Cool a drone's motor controller and close its tray: that is this part's job. The tray is 68 x 34 mm, and M2 screws rise 3.5 mm above its rim at 31 mm lengthwise and 13.5 mm crosswise from its centre. The board is coated against damp and lies 1.7 mm below the rim. Its hot chips give off about 5.5 W through a soft 17 x 24 mm pad, centred 14.5 mm toward the motor. The part also holds the board down, through two soft end pads 2 mm thick, 7 mm lengthwise and 19 mm crosswise, centred 27.8 mm either way from the tray's centre. The rotor blows down on the part at about 8 m/s in hover, outdoors and in damp. Six an aircraft make 1,500 a year.

A ribbed profile in aluminium 6063-T6, sawn to 34 mm, gives the whole shape in one cut. Only the holes and vents are machined, and it is then black anodised.

The base is 2 mm thick and the sink 7.5 mm high, with six ribs across its length. The ribs are 5.5 mm wide, so the end ones have room for the screw threads: 4.5 mm of M2, in blind holes that leave 1 mm of metal above. The 7 mm grooves between them are wide enough for the wash to reach their floors.

About 5,000 mm² meets the air. At an assumed 55 W/m²K, 5.5 W warms it by some 20 K, which is to be measured.

Four groove floors have slots of 14 x 4 mm. Where no pad lies beneath, they let air reach the board. One opens over the thermal pad and costs it about 53 of its 408 mm². Another opens partly over an end pad and leaves about 97 of its 133 mm² to press on the board.

The part in OpenSCAD (millimetres):

```openscad
// Heat sink.

$fn = 96;
eps = 0.01;

ESC_L = 68;
ESC_W = 34;
TRAY_POST = 6.4;
SINK_BASE = 2;
SINK_H = 7.5;
SINK_RIBS = 6;
SINK_RIB_W = 5.5;
SINK_ROOT_R = 1;
SINK_VENTS = 4;
SINK_VENT = [14, 4];
SINK_GRIP = 3.5;
SINK_DRILLED = 6;
SINK_SCREWS = [for (sx = [-1, 1], sy = [-1, 1]) [sx * (ESC_L - SINK_RIB_W - 0.5) / 2, sy * (ESC_W - TRAY_POST - 0.6) / 2]];
DRILL_POINT = 0.3;  // length of a 118 degree point over the drill's diameter

RIB_PITCH = (ESC_L - SINK_RIB_W) / (SINK_RIBS - 1);
SINK_GROOVES = [for (k = [0 : SINK_RIBS - 2]) (k - (SINK_RIBS - 2) / 2) * RIB_PITCH];

function direction(from, to) = let (v = [to[0] - from[0], to[1] - from[1]]) v / norm(v);

// An outline through square corners (x, y, radius), each rounded by its own radius.
function rounded(corners) = let (n = len(corners), steps = $fn / 4) [
    for (i = [0 : n - 1])
        let (
            at = corners[i],
            r = at[2],
            off = direction(at, corners[(i + n - 1) % n]),
            on = direction(at, corners[(i + 1) % n]),
            centre = [at[0], at[1]] + r * (off + on)
        )
        for (s = [0 : steps])
            let (a = 90 * s / steps)
            centre - r * (on * cos(a) + off * sin(a))
];

module sink_profile() {
    half = (RIB_PITCH - SINK_RIB_W) / 2;
    grooves = [
        for (x = SINK_GROOVES)
            for (corner = [
                [x - half, SINK_H, 1],
                [x - half, SINK_BASE, SINK_ROOT_R],
                [x + half, SINK_BASE, SINK_ROOT_R],
                [x + half, SINK_H, 1]
            ]) corner
    ];
    polygon(rounded(concat(
        [[-ESC_L / 2, 0, 0.4], [-ESC_L / 2, SINK_H, 1]],
        grooves,
        [[ESC_L / 2, SINK_H, 1], [ESC_L / 2, 0, 0.4]]
    )));
}

// A blind hole going up from z = 0, its thread cut to the major diameter d.
module tapped_hole(d, core, thread, drilled) {
    rotate_extrude()
        polygon([
            [0, -eps],
            [d / 2, -eps],
            [d / 2, thread],
            [core / 2, thread],
            [core / 2, drilled],
            [0, drilled + DRILL_POINT * core]
        ]);
}

module vent() {
    translate([0, 0, -eps])
        linear_extrude(height = SINK_BASE + 2 * eps)
            hull()
                for (sy = [-1, 1])
                    translate([0, sy * (SINK_VENT[0] - SINK_VENT[1]) / 2])
                        circle(d = SINK_VENT[1]);
}

difference() {
    rotate([90, 0, 0])
        linear_extrude(height = ESC_W, center = true)
            sink_profile();

    for (k = [0 : SINK_VENTS - 1])
        translate([SINK_GROOVES[k], 0, 0])
            vent();

    for (p = SINK_SCREWS)
        translate([p[0], p[1], 0])
            tapped_hole(2, 1.6, SINK_GRIP + 1, SINK_DRILLED);
}
```
